- Covers a loudspeaker on the left shoulder of a talking robot, and holds it.
- Datum: the axis of a 42 mm hole in the body shell, at the shell's outer surface. The shell is 3 mm thick and double-curved there; its shape comes from the body's master surface.
- The seam to the rear shell runs about 32 mm behind the axis and must stay free.
- The speaker has a closed back, a rim of 36 mm, 3 mm thick, and a cone of 33 mm. It is 14 mm deep, and its sound must not leak into the body.
- It goes in from outside, after the shells are closed.
- Indoor use, wiped with a damp cloth; fingers will poke at it.
- 300 a year.

A thin double-curved skin with a tube on its back would need a costly tool for 300 pieces a year. Resin printing gives the curve, the fine holes and the speaker's seat in one piece.

The skin is 1.5 mm thick and follows the shell with 0.15 mm for adhesive. It reaches 26 mm toward the back, so it ends clear of the seam, and runs to a rounded tip below. On its inside stands a collar of 41 mm, which passes the 42 mm hole and centres the grille.

The collar's end has a recess of 36.3 mm, 3 mm deep, for the speaker's rim. Above it the bore narrows to 33 mm, the cone's size. Bonded there, the speaker can only sound outward.

Sixty-one holes of 2.5 mm at 3.7 mm pitch open about 35 % of the cone's area, and are too small for a finger.

The model, in build123d:

```python
"""Left speaker grille."""

import math
from bisect import bisect
from collections import namedtuple
from functools import cache
from build123d import *

FORMED_DRAFT = 3
GLUE = 0.15
LEAD_IN = 0.5
FRONT, BACK = -1, 1
Skin = namedtuple("Skin", "rows dome_from dome_fullness draft")
TORSO = Skin([
    (150, 312, 314, 312, 2, 2), (188, 300, 303, 300, 2, 2), (222, 284, 289, 283, 2, 2), (260, 261, 268, 256, 2.05, 2),
    (310, 238, 248, 228, 2.15, 2.05), (410, 212, 225, 197, 2.35, 2.15), (540, 195, 210, 177, 2.5, 2.25), (680, 185, 202, 166, 2.5, 2.3),
    (820, 182, 199, 162, 2.5, 2.3), (930, 181, 194, 159, 2.5, 2.3), (1040, 180, 180, 156, 2.5, 2.35), (1130, 180, 162, 152, 2.55, 2.5),
    (1206, 180, 146, 146, 2.6, 2.6), (1298, 180, 132, 132, 2.6, 2.6)], 1206, 3.2, FORMED_DRAFT)
GRILLE_S, GRILLE_FROM_SEAM, GRILLE_T, GRILLE_HOLE, GRILLE_PITCH = 1260, 0.25, 1.5, 2.5, 3.7
GRILLE, GRILLE_CORNER = [(26, -24), (24, 38), (-26, 30), (-26, -44)], 10  # about the speaker: to the back, up the shoulder
SPEAKER_D = 36
SPEAKER_CONE = 33
SPEAKER_RIM_T = 3
SPEAKER_SEAT = -6
SOUND_HOLE = 42


def spot(at, out=(0, 0, 1), across=None):
    """A place on a face, with z pointing out of it."""
    return Location(Plane(at, x_dir=across, z_dir=out))


def flat(points, z=0, up=1):
    """Places on a level face."""
    return [spot((x, y, z), (0, 0, up), (1, 0, 0)) for x, y in points]


def holes(d, depth, places):
    """Round holes that go in from the places."""
    with Locations(*places):
        Cylinder(d / 2, depth, align=(Align.CENTER, Align.CENTER, Align.MAX), mode=Mode.SUBTRACT)


def stepped(start, *steps, bore=False, lead_in=LEAD_IN):
    """The (r, z) line of a shaft or bore from start through steps of (diameter, end), with a lead-in at each edge."""
    line, way = [], 1 if bore else -1
    for k, (d, end) in enumerate(steps):
        r, begin = d / 2, steps[k - 1][1] if k else start
        breaks = [min(lead_in, abs(steps[j][0] - d) / 4) * ((steps[j][0] - d) * way > 0) if 0 <= j < len(steps) else lead_in for j in (k - 1, k + 1)]
        line += [(r + way * breaks[0], begin), (r, begin + breaks[0])] if breaks[0] else [(r, begin)]
        line += [(r, end - breaks[1]), (r + way * breaks[1], end)] if breaks[1] else [(r, end)]
    return line


def turned(outside, inside=None, mode=Mode.ADD):
    """What lies between two (r, z) lines, revolved about z."""
    inside = inside or [(0, outside[0][1]), (0, outside[-1][1])]
    with BuildSketch(Plane.XZ) as section:
        Polygon(*outside, *inside[::-1], align=None)
    revolve(section.sketch, Axis.Z, mode=mode)


def blend(rows, x):
    """The row at x, on smooth curves through the rows that never overshoot them."""
    k = min(max(bisect([row[0] for row in rows], x) - 1, 0), len(rows) - 2)
    rates = [[(b - a) / (rows[i + 1][0] - rows[i][0]) for a, b in zip(rows[i], rows[i + 1])] for i in (max(k - 1, 0), k, min(k + 1, len(rows) - 2))]
    first, last = ([2 * p * q / (p + q) if p * q > 0 else 0 for p, q in zip(*rates[i:i + 2])] for i in (0, 1))
    h = rows[k + 1][0] - rows[k][0]
    t = (x - rows[k][0]) / h
    return [(1 + 2 * t) * (1 - t) ** 2 * a + t * (1 - t) ** 2 * h * p + t * t * (3 - 2 * t) * b + t * t * (t - 1) * h * q
            for a, b, p, q in zip(rows[k], rows[k + 1], first, last)]


def oval(angle, fullness):
    """A point of the unit superellipse; fullness 2 is a circle."""
    c, s = math.cos(angle), math.sin(angle)
    r = (abs(c) ** fullness + abs(s) ** fullness) ** (-1 / fullness)
    return r * c, r * s


def skin_point(skin, side, s, t):
    """A point of the half on that side of the seam y = 0: s runs up along z and over the dome, t from seam to seam (0 to pi)."""
    dome = skin.rows[-1][0] - skin.dome_from
    size, rise = oval(max(s - skin.dome_from, 0) / dome, skin.dome_fullness)
    z = min(s, skin.dome_from) + rise * dome
    _, half, front, back, front_fullness, back_fullness = blend(skin.rows, z)
    u, v = oval(t, front_fullness if side == FRONT else back_fullness)
    depth, lean = size * v * (front if side == FRONT else back), math.tan(math.radians(skin.draft))
    x = size * half * abs(u) - lean * depth * (1 - v) ** 3 if v > 0 else size * half - lean * depth
    return Vector(math.copysign(x, u), side * depth, z - lean * depth * rise)


def skin_normal(skin, side, s, t):
    along = skin_point(skin, side, s + 0.1, t) - skin_point(skin, side, s - 0.1, t)
    across = skin_point(skin, side, s, t + 0.001) - skin_point(skin, side, s, t - 0.001)
    return across.cross(along).normalized() * side


def curve(points, closed=False):
    return Edge.make_spline(points, periodic=closed, parameters=list(range(len(points) + closed)))


def patch(surface, rows, columns, near, far):
    """A piece of a surface, from near to far below it. surface(row, column) gives a point and its normal."""
    sections = []
    for row in rows:
        grid = [surface(row, column) for column in columns]
        top, bottom = ([p - n * depth for p, n in grid] for depth in (near, far))
        if row in (rows[0], rows[-1]):
            end = Plane(top[0], z_dir=(top[-1] - top[0]).cross(grid[len(grid) // 2][1]))
            top, bottom = ([p.project_to_plane(end) for p in line] for line in (top, bottom))
        sections.append(Wire([curve(top), Edge.make_line(top[-1], bottom[-1]), curve(bottom[::-1]), Edge.make_line(bottom[0], top[0])]))
    return Solid.make_loft(sections)


def spread(first, last, count):
    return [first + (last - first) * k / (count - 1) for k in range(count)]


def torso_surface(s, t):
    """Point and normal of the body: t runs from the left seam over the front (positive) or the back (negative)."""
    side = FRONT if t >= 0 else BACK
    normal = skin_normal(TORSO, side, s, abs(t))
    return skin_point(TORSO, side, s, abs(t)), normal if t else Vector(normal.X, 0, normal.Z).normalized()


GRILLES = [spot(at, out, Vector(0, 0, 1).cross(out))
           for at, out in (torso_surface(GRILLE_S, t) for t in (GRILLE_FROM_SEAM, math.pi - GRILLE_FROM_SEAM))]


@cache
def make_left_speaker_grille():
    """Bonded on the shoulder before the seam. Its collar reaches through the shell and seals the speaker to the holes."""
    def skin(near, far):
        return GRILLES[0].inverse() * patch(torso_surface, spread(GRILLE_S - 66, GRILLE_S + 54, 16), spread(0.005, 0.9, 13), near, far)

    grid = [((i + j % 2 / 2) * GRILLE_PITCH, j * GRILLE_PITCH * math.sqrt(3) / 2) for i in range(-5, 6) for j in range(-5, 6)]
    with BuildPart() as collar:
        turned([(SOUND_HOLE / 2 - 0.5, SPEAKER_SEAT - SPEAKER_RIM_T), (SOUND_HOLE / 2 - 0.5, 2)],
               stepped(SPEAKER_SEAT - SPEAKER_RIM_T, (SPEAKER_D + 2 * GLUE, SPEAKER_SEAT), (SPEAKER_CONE, 2), bore=True))
        add(skin(-9, -GRILLE_T / 2), mode=Mode.SUBTRACT)
    with BuildPart() as grille:
        add(skin(-GRILLE_T - GLUE, -GLUE))
        with BuildSketch(Plane.XY.offset(5)) as outline:
            Polygon(*GRILLE, align=None)
            fillet(outline.vertices(), GRILLE_CORNER)
        extrude(amount=-40, mode=Mode.INTERSECT)
        add(collar.part)
        holes(GRILLE_HOLE, 20, flat([p for p in grid if math.hypot(*p) < (SPEAKER_CONE - GRILLE_HOLE) / 2], 5))
    return grille.part


result = make_left_speaker_grille()
```
